A drone's battery is strapped on its top plate and needs a seat that grips and doesn't let the cells touch anything hard. Yearly need: 600.

From the craft's centre, x right and y to the nose, in mm:
- The plate is flat, at least 32 wide, and runs from y = -87 to 32.5. It has three six-sided windows, 12 wide and 17 long, centred at y = -34, -12 and 10, which should stay open.
- Screw heads 5.7 across and 1.65 high stand at (±12.5, -28.5) and (±12.5, -84.5).
- Spare holes of 3.1 at (±14, -63) must stay free.
- Two beams stand on the plate from y = 25 forward, at x = ±10 and beyond.

The battery weighs 210 g and presses with 21 N in a hard landing. Expect sun, dust and wet grass.

The screw heads set the thickness. At 2.5 mm the pad stands 0.85 mm above them. It has about 2,200 mm² of face, so 21 N is only 0.01 MPa, which hardly compresses rubber. The cells never reach the steel.

EPDM stands sun and wet. It comes as self-adhesive sheet and is cut by laser, so the outline can follow the plate's fittings without a tool.

The pad is 30 mm wide where nothing is in the way. Beside the front pair of heads it narrows to 17.6 mm, which leaves 0.85 mm to each head. Toward the tail it is 20 mm wide, inside the spare holes, and it stops at y = -78, ahead of the rear heads. Its nose tapers and ends at y = 24, 1 mm short of the beams. The three windows repeat those of the plate.

CAD program (build123d, mm):

```python
"""Battery pad. Thicker than the screw heads beside it, so that the cells lie on rubber alone."""

from build123d import *

PAD_T = 2.5
TOP_WINDOW = [(0, -9, 2), (6, -4, 2), (6, 4, 2), (0, 9, 2), (-6, 4, 2), (-6, -4, 2)]
TOP_WINDOWS_Y = (-34, -12, 10)
PAD_HALF = [(10, -78, 3), (10, -58, 3), (15, -53, 3), (15, -37, 2), (8.8, -32, 2), (8.8, -25, 2), (15, -20, 2), (15, 18, 3), (9, 24, 3)]


def outline(corners):
    """The face inside corners (x, y, radius)."""
    with BuildSketch() as shape:
        with BuildLine():
            FilletPolyline(*[c[:2] for c in corners], radius=[c[2] for c in corners], close=True)
        make_face()
    face = shape.face()
    return face if face.normal_at().Z > 0 else -face


def left_and_right(half):
    return half + [(-x, y, r) for x, y, r in half[::-1]]


with BuildPart() as pad:
    with BuildSketch():
        add(outline(left_and_right(PAD_HALF)))
        window = outline(TOP_WINDOW)
        with Locations([(0, y) for y in TOP_WINDOWS_Y]):
            add(window, mode=Mode.SUBTRACT)
    extrude(amount=PAD_T)

result = pad.part
```
